This part locks a plug-in module in its cage and lets go when a wire handle is opened. It must be blue, and we need 500,000 a year at low cost. Positions are (y, z) from the module's front face and underside.

It pivots at (4.6, -0.6) between two cheeks, 6.3 apart and 1.35 thick, in 1.9 bearings. The cage holds a triangular post 2.65 wide, 2.6 long and at most 0.65 below the underside, with its square face at y = 10; the pull there is 90 N. Released, the post must be inside the underside.

The handle's 0.9 bar moves from (-0.75, -0.55), shut, through 90 degrees about (0.95, 0.45), down and back. Shut, it must block release; open, it must stay open. Its grip snaps behind a nub on the module, which holds it shut. The bar's middle, 3.7 wide, is cranked up and back to its hinge, which sits in a hanger 2.4 wide.

A 1.4 coil spring, 2.2 long when fitted, bears on a ceiling at z = 0.85. The ceiling ends at y = 6.35, where a hatch 6.3 wide opens up to z = 1.5; it narrows behind y = 9.9. Above z = 1.5, between two ports for plugs, there is only a centre slot 1.56 wide, whose roof stops the rocker at 13.3 degrees.

A rigid rocker carries the pull without having to bend. I mould it in blue PA6-GF30, which needs no paint; the tool parts through the pins, and two slides form the way for the bar.

The hood over the bar hangs on it when the handle is shut, so the post can't withdraw unless the handle opens. The hood slopes along the bar's crank, so a push on the post turns the handle toward open: the lock is only as strong as the grip's snap. The 90 N pull doesn't load it: it acts about 0.28 above the pivot and turns the post outward. Opening drives the bar along a cam. At full opening the rocker has turned 11.3 degrees, and the post's face is 0.41 inside. The cam ends in a hollow behind a crest, where the spring keeps the handle open.

The arm is 5.9 wide and its top slopes, to stay under z = 1.5 up to 12.1 degrees, the most that the cam rocks it. That leaves it only about 0.35 thick at the post, so a rib 1.2 wide runs up into the slot, to z = 3. Just ahead of the post, 90 N gives about 55 MPa with bending. A 0.9 radius eases the arm into the hub. Pushed by hand past the cam's crest to the 13.3 degree stop, the arm would stand up to 0.13 inside the ports, which is harmless only while they are empty.

Two pockets core out the hub; one holds the spring.

The part in FreeCAD (millimetres):

```python
"""Latch actuator. Rocker: the bail's bar presses its head down, its tail carries the latch post."""

import FreeCAD as App
import Part
from FreeCAD import Vector
from math import cos, hypot, radians, sin, sqrt, tan

LENGTH = 55
WIDTH = 13.5
STOP_Y = LENGTH - 47.5
POST_Y = LENGTH - 45
POST_W, POST_L, POST_H = 2.65, 2.6, 0.65
FLOOR_Z = 1.5
PLAY = 0.1
FIT = 0.05
DRAFT = 1
EDGE_R = 0.3
ROOT_R = 0.4
STUD_Y = 3.6
WIRE = 0.9
BAIL_Y = -0.75
BAIL_Z = -0.55
HINGE_Y = 0.95
HINGE_Z = 0.45
CRANK_Y, CRANK_Z = HINGE_Y - BAIL_Y, HINGE_Z - BAIL_Z
CRANK = hypot(CRANK_Y, CRANK_Z)
LEG_X = 4.5
CHANNEL_W = 6.3
CHANNEL_Z = 0.85
HATCH_Y = 6.35
PIVOT_Y, PIVOT_Z, PIN_D = 4.6, -0.6, 1.8
ROCK = 13.3
ROCK_CREST = 12.1
HEAD_W, HEAD_Y, HEAD_Z, KEEL_W, KEEL_Z = 8.5, -2.6, -1.3, 5.3, -2
HOOD_Z, RIDGE_Y, RIDGE_Z = (0.4, 0.55), -0.95, 0.7
HOOD_END, EYE_X, EYE_Y, PIP_D, PIP_Y = -0.3, (0.8, 1.7), -1.6, 0.6, -1.5
CAM_W, CAM_END, CAM_SLOPE, CAM_LOW, CAM_R, CAM_TOP, WEB_W, WEB_Z = 7.6, 2.05, 7, 1.4, 2.5, -1.05, 1.5, -0.7
WAY_Y, FORK_W, FORK_Y, HUB_Y, HUB_END = BAIL_Y - WIRE / 2 - FIT, 3.4, 2.55, 4.1, 6.9
ARM_W, ARM_R, TAPER_Y, ARM_END, RIB_W, RIB_Y, RIB_TOP_Y, RIB_Z, RAMP_Y = 5.9, 0.9, 9.7, 11.2, 1.2, 5.4, 7.25, 3, 10.7
SPRING_X = 1.65
SPRING_Y = 5.6
SPRING_D = 1.4
SPRING_L = 2.2
SPRING_Z = CHANNEL_Z - SPRING_L


def pad(x, y, z, draft=0, both=False, r=0):
    """A block over the spans x (or a width) and y at z[0] that tapers toward z[1]. r rounds its narrow end; both adds its mirror image."""
    x = x if isinstance(x, tuple) else (-x / 2, x / 2)
    wires = []
    for level, inset in ((z[0], 0), (z[1], abs(z[1] - z[0]) * tan(radians(draft)))):
        x0, x1, y0, y1 = x[0] + inset, x[1] - inset, y[0] + inset, y[1] - inset
        wires.append(Part.makePolygon([Vector(px, py, level) for px, py in ((x0, y0), (x1, y0), (x1, y1), (x0, y1), (x0, y0))]))
    block = Part.makeLoft(wires, True, True)
    if r:
        narrow = z[1] if draft >= 0 else z[0]
        block = block.makeFillet(r, [e for e in block.Edges if abs(e.CenterOfMass.z - narrow) < 1e-6])
    if both:
        block = Part.makeCompound([block, block.mirror(Vector(0, 0, 0), Vector(1, 0, 0))])
    return block


def prism(points, z, height):
    """A plan view of (x, y) corners, extruded from z to a height."""
    wire = Part.makePolygon([Vector(x, y, z) for x, y in [*points, points[0]]])
    return Part.Face(wire).extrude(Vector(0, 0, height))


def profile(points, width):
    """A side view of (y, z) or (y, z, radius) corners, extruded to a width."""
    wire = Part.makePolygon([Vector(-width / 2, p[0], p[1]) for p in [*points, points[0]]])
    block = Part.Face(wire).extrude(Vector(width, 0, 0))
    for p in points:
        if len(p) > 2:
            corner = Vector(0, p[0], p[1])
            block = block.makeFillet(p[2], [e for e in block.Edges if (e.CenterOfMass - corner).Length < 1e-5])
    return block


def outline(points, r, z, inset=0):
    """A wire at z round square (x, y) corners, counterclockwise: rounded by r, then drawn in by inset."""
    corners = [Vector(x, y, z) for x, y in points]
    arcs = []
    for before, corner, after in zip(corners[-1:] + corners[:-1], corners, corners[1:] + corners[:1]):
        u, v = (corner - before).normalize(), (after - corner).normalize()
        m, n = Vector(-u.y, u.x, 0), Vector(-v.y, v.x, 0)
        arcs.append((
            corner - u * r + m * inset,
            corner + (v - u) * (r * (1 - sqrt(0.5))) + (m + n) * (inset * sqrt(0.5)),
            corner + v * r + n * inset,
        ))
    edges = []
    for arc, following in zip(arcs, arcs[1:] + arcs[:1]):
        edges.append(Part.Arc(*arc).toShape())
        edges.append(Part.LineSegment(arc[2], following[0]).toShape())
    return Part.Wire(edges)


def rocked(y, z, angle=ROCK):
    """Where a point of the actuator comes to when it is rocked right in."""
    c, s = cos(radians(angle)), sin(radians(angle))
    return PIVOT_Y + (y - PIVOT_Y) * c - (z - PIVOT_Z) * s, PIVOT_Z + (y - PIVOT_Y) * s + (z - PIVOT_Z) * c


def bar_way():
    """The room that the bail's bar sweeps in the actuator. Its floor is a cam: a ramp, then a hollow that keeps the open bail past centre."""
    ramp = [(y, BAIL_Z - WIRE / 2 / cos(radians(CAM_SLOPE)) - (y - BAIL_Y) * tan(radians(CAM_SLOPE))) for y in (WAY_Y, CAM_LOW)]
    hood = [(y, BAIL_Z + ((BAIL_Y - WAY_Y) * CRANK + (y - BAIL_Y) * CRANK_Z) / CRANK_Y) for y in (HOOD_END, WAY_Y)]
    return [(*ramp[0], ROOT_R), (*ramp[1], CAM_R), (FORK_Y, CAM_TOP), (FORK_Y, FLOOR_Z), (HOOD_END, FLOOR_Z), hood[0], (*hood[1], ROOT_R)]


tip, hub_w = POST_Y + POST_L, CHANNEL_W - 3 * PLAY

half = [(HEAD_W / 2, HEAD_Y), (HEAD_W / 2, HOOD_END), (CAM_W / 2, HOOD_END), (CAM_W / 2, CAM_END), (hub_w / 2, CAM_END), (hub_w / 2, STOP_Y)]
plan = [*half, *[(-x, y) for x, y in reversed(half)]]
lower, upper = [
    Part.makeLoft([outline(plan, 0.15, PIVOT_Z), outline(plan, 0.15, PIVOT_Z + h, 3 * tan(radians(DRAFT)))], True, True)
    for h in (-3, 3)
]
actuator = lower.fuse(upper).common(profile([
    (HEAD_Y, KEEL_Z), (HEAD_Y, HOOD_Z[0]), (RIDGE_Y, HOOD_Z[1]), (RIDGE_Y, RIDGE_Z), (0, RIDGE_Z), (0, CHANNEL_Z), (STUD_Y, CHANNEL_Z),
    (HUB_END, rocked(HUB_END, CHANNEL_Z - FIT, -ROCK)[1]), (HUB_END - FIT, KEEL_Z),
], WIDTH))
actuator = actuator.cut(pad((KEEL_W / 2, WIDTH), (HEAD_Y - 1, WAY_Y), (KEEL_Z, HEAD_Z), DRAFT, both=True))
actuator = actuator.cut(pad((CAM_W / 2 - FIT, WIDTH), (HEAD_Y - 1, 0), (KEEL_Z, HEAD_Z), DRAFT, both=True))
actuator = actuator.cut(pad((CAM_W / 2 - FIT, WIDTH), (BAIL_Y, 0), (KEEL_Z, BAIL_Z), DRAFT, both=True))

# The hood hangs on the shut bail's bar, which so locks the latch; a web joins hood and cam
web = profile([(EYE_Y, HEAD_Z), (EYE_Y, HOOD_Z[0]), (HOOD_END, HOOD_Z[0]), (HOOD_END, WEB_Z, EDGE_R), (HUB_Y, WEB_Z), (HUB_Y, KEEL_Z), (0, KEEL_Z)], WEB_W)
pin = Part.makeCylinder(PIN_D / 2, 2 * (LEG_X - PLAY), Vector(PLAY - LEG_X, PIVOT_Y, PIVOT_Z), Vector(1, 0, 0))
actuator = actuator.cut(profile(bar_way(), WIDTH)).fuse(web).fuse(pin)
actuator = actuator.cut(pad(FORK_W, (CAM_END, HUB_Y), (WEB_Z, FLOOR_Z), -DRAFT, r=EDGE_R))

# Arm and rib: rocked in by the bail, the arm stays under z = 1.5 and the rib within the centre slot
half = [(ARM_W / 2, HATCH_Y), (ARM_W / 2, TAPER_Y), (RIB_W / 2, ARM_END)]
arm = prism([*half, *[(-x, y) for x, y in reversed(half)]], FIT, FLOOR_Z).common(profile([
    (HATCH_Y + 2 * PLAY, 0), rocked(HATCH_Y + 2 * PLAY, FLOOR_Z, -ROCK_CREST), rocked(tip, FLOOR_Z, -ROCK_CREST), (tip, -POST_H),
], WIDTH))
rib = profile([(RIB_Y, FIT), (RIB_TOP_Y, RIB_Z, 1), (RAMP_Y, RIB_Z, 1), (tip, FLOOR_Z - ROOT_R), (tip, FIT)], RIB_W)
actuator = actuator.fuse(arm.fuse(rib).removeSplitter()).removeSplitter()
root = min(actuator.Edges, key=lambda e: (e.CenterOfMass - Vector(0, HUB_END, FIT)).Length)
actuator = actuator.makeFillet(ARM_R, [root])

# SFP latch post: a triangle with a square face, and a ramp that runs on to the rib's tip
post = prism(
    [(-POST_W / 2, POST_Y), (POST_W / 2, POST_Y), (POST_W / 2, POST_Y + 0.25), (0, tip - FIT), (-POST_W / 2, POST_Y + 0.25)],
    FIT, -POST_H - FIT,
)
actuator = actuator.fuse(post).cut(profile([(RAMP_Y, -POST_H), (tip, -POST_H), (tip, EDGE_R)], WIDTH))

# Two pockets core the hub out; one holds the spring
for x in (-SPRING_X, SPRING_X):
    actuator = actuator.cut(
        Part.makeCone((SPRING_D + PLAY) / 2, (SPRING_D + 2 * PLAY) / 2, SPRING_L, Vector(x, SPRING_Y, SPRING_Z))
    )

# Two eyes and a pip in the hood
pip = Part.makeSphere(PIP_D / 2, Vector(0, PIP_Y, HOOD_Z[0] + FIT))
actuator = actuator.cut(pad(EYE_X, (EYE_Y, RIDGE_Y), (BAIL_Z, FLOOR_Z), both=True)).fuse(pip)

result = actuator.removeSplitter()
Part.show(result)
```
